Each finger of a gripper swings on one long pin through the body. Measure from the middle plane, the same on both sides:

| Neighbour | From – to, mm | Hole | Load a side |
|---|---|---|---|
| Thrust block | 0 – 10.5 | 5.00 | 205 N |
| Body shell | 10.6 – 14.5 | 5.00 | carries the rest |
| Crank, in dry bush | 15 – 19.5 | 5.03 | 450 N |
| Inner link, in dry bush | 20 – 25 | 5.03 | 320 N |

The outer faces of the inner link have recesses 7.7 mm across and 0.7 mm deep. Crank and link swing by 37° and 54° at every grip, every 30 seconds, on polymer bushes that need a smooth, hard surface.

The pin must go in from one side, after the body is closed, and come out again when a link is bent. Coolant splashes it. 1,200 a year.

The inner link loads the pin farthest out: 320 N, about 9 mm from the middle of the shell's wall, with the crank's 450 N at 4 mm and, on the inside, the thrust block's 205 N at 7.3 mm. On a 5 mm pin they give at most, if all three add up, 6,180 N mm / 12.2 mm³ = 510 MPa. Hardened steel yields at over twice that, so strength isn't the problem. The bushes want a hard, smooth shaft and the coolant wants stainless, which leads to 420, turned, hardened and ground.

The shank is ground to 4.99 mm and slides through all the holes. One end has a 7.2 mm head, 1.2 mm thick, that sits in the link's recess. The other has a groove for a snap ring, so the pin goes in from one side and comes out without damage.

Between head and ring there is 0.15 mm of end play, and 0.25 mm once the ring is pushed against the groove's outer wall, so the stack can't jam. The tail runs 0.9 mm past the link's face to hold the groove. A centre hole in that end supports the pin for grinding.

The part in build123d (millimetres):

```python
"""Body pin."""

from build123d import *

PIN_FIT = 0.01  # off a ground pivot pin, g6
GAP = 0.1  # the groove is this much wider than the snap ring
CENTRE_D, CENTRE_DEPTH = 1.6, 1.4  # for the tailstock
EDGE = 0.4
PIN_D = 5
PIN_HEAD_D = 7.2
PIN_HEAD_H = 1.2
PIN_SINK = 0.7
CLIP_GROOVE = 4.8
CLIP_T = 0.5
PIN_TAIL = 0.9
PIN_PLAY = 0.15
INNER_Y = 25


def rounded(corners):
    """A polygon of (x, y) or (x, y, corner radius)."""
    with BuildSketch(mode=Mode.PRIVATE) as sketch:
        Polygon(*[c[:2] for c in corners], align=None)
        for x, y, radius in (c for c in corners if len(c) == 3):
            fillet(sketch.vertices().sort_by_distance((x, y, 0))[0], radius)
    return sketch.sketch


def half_section(*points):
    """The section of a round piece, as (diameter, z)."""
    return Plane.XZ * rounded([(d / 2, z) for d, z in points])


def rims(part, axis=Axis.Z):
    """The edges of the two faces that lie outermost along an axis."""
    levels = part.faces().filter_by(axis).group_by(axis)
    return [edge for face in levels[0] + levels[-1] for edge in face.outer_wire().edges()]


half = INNER_Y

d, seat, end = PIN_D - PIN_FIT, half - PIN_SINK, -half - PIN_TAIL
groove = -seat - PIN_PLAY - CLIP_T - GAP, -seat - PIN_PLAY
with BuildPart() as pin:
    revolve(half_section((0, end + CENTRE_DEPTH), (CENTRE_D, end), (d, end), (d, groove[0]), (CLIP_GROOVE, groove[0]), (CLIP_GROOVE, groove[1]), (d, groove[1]),
                         (d, seat), (PIN_HEAD_D, seat), (PIN_HEAD_D, seat + PIN_HEAD_H), (0, seat + PIN_HEAD_H)), Axis.Z)
    chamfer(rims(pin), EDGE)

result = pin.part
```
